Behind a window in a welding robot's aluminium elbow housing sit the motor plugs, and this part closes the window against spatter and dust while letting two motor leads, 10 and 6 mm thick, out through an M25 × 1.5 cable gland. Taking the gland's axis as datum, the window's outline is a line drawn round four corner circles: radius 17 at (14, 8), and radius 12 at (−18, 13), (−18, −34) and (19, −34), all in mm. Round it the housing has a flat machined face with four M4 threads, each 5.5 mm outside the window's edge on the diagonal of its corner. The gland is 29 mm across its hexagon and has a 10 mm thread. The cover comes off whenever a motor is unplugged, and the yearly need is 250.

The cover carries nothing but a gland and the tug of two leads, so its thickness comes from the thread. In 5 mm plate an M25 × 1.5 thread gets a little over three turns, enough to hold the gland without a nut inside, where the plugs need the room.

I laser-cut it from S235, tap it and paint it. The outline is the window's own, grown by 11 mm all round. That puts the screws in the middle of the lap, with 3.25 mm of metal on each side of their 4.5 mm holes, and gives an even seat on the housing. A plain rectangle would need a larger machined face on the casting.

The cover comes to about 83 by 93 mm. Because the corners differ, it fits only one way round, and the gland always ends up in its place.

CAD program (CadQuery, mm):

```python
"""Plug cover."""

import math
import cadquery as cq

CLEAR = {4: 4.5}


def circle_of(count, d, start=None):
    """Places evenly spaced on a circle; without a start they straddle the x axis."""
    start = 180 / count if start is None else start
    return [(d / 2 * math.cos(a), d / 2 * math.sin(a)) for a in (math.radians(start + 360 * k / count) for k in range(count))]


def grown(circles, by):
    return [(x, y, r + by) for x, y, r in circles]


def tangents(circles):
    """The outward direction of the straight from each circle to the next."""
    return [math.atan2(b[1] - a[1], b[0] - a[0]) - math.acos((a[2] - b[2]) / math.dist(a[:2], b[:2])) for a, b in zip(circles, circles[1:] + circles[:1])]


def outline(circles):
    """The closed string laid counter-clockwise round circles (x, y, r)."""
    touch = lambda c, a: (c[0] + c[2] * math.cos(a), c[1] + c[2] * math.sin(a))
    ways = tangents(circles)
    string = cq.Workplane("XY").moveTo(*touch(circles[-1], ways[-1]))
    for k, c in enumerate(circles):
        come, go = ways[k - 1], ways[k]
        turn = (go - come) % math.tau
        string = string.lineTo(*touch(c, come)).threePointArc(touch(c, come + turn / 2), touch(c, go))
    return string.close()


PLUG_WINDOW = [(14, 8, 17), (-18, 13, 12), (-18, -34, 12), (19, -34, 12)]
PLUG_SCREWS = [(x + u * (r + 5.5), y + v * (r + 5.5)) for (x, y, r), (u, v) in zip(PLUG_WINDOW, circle_of(4, 2))]

plate = outline(grown(PLUG_WINDOW, 11)).extrude(5)
plate = plate.faces(">Z").workplane(origin=(0, 0, 0)).pushPoints(PLUG_SCREWS).hole(CLEAR[4])

# Gland thread
plate = plate.faces(">Z").workplane(origin=(0, 0, 0)).hole(25)

result = plate
```
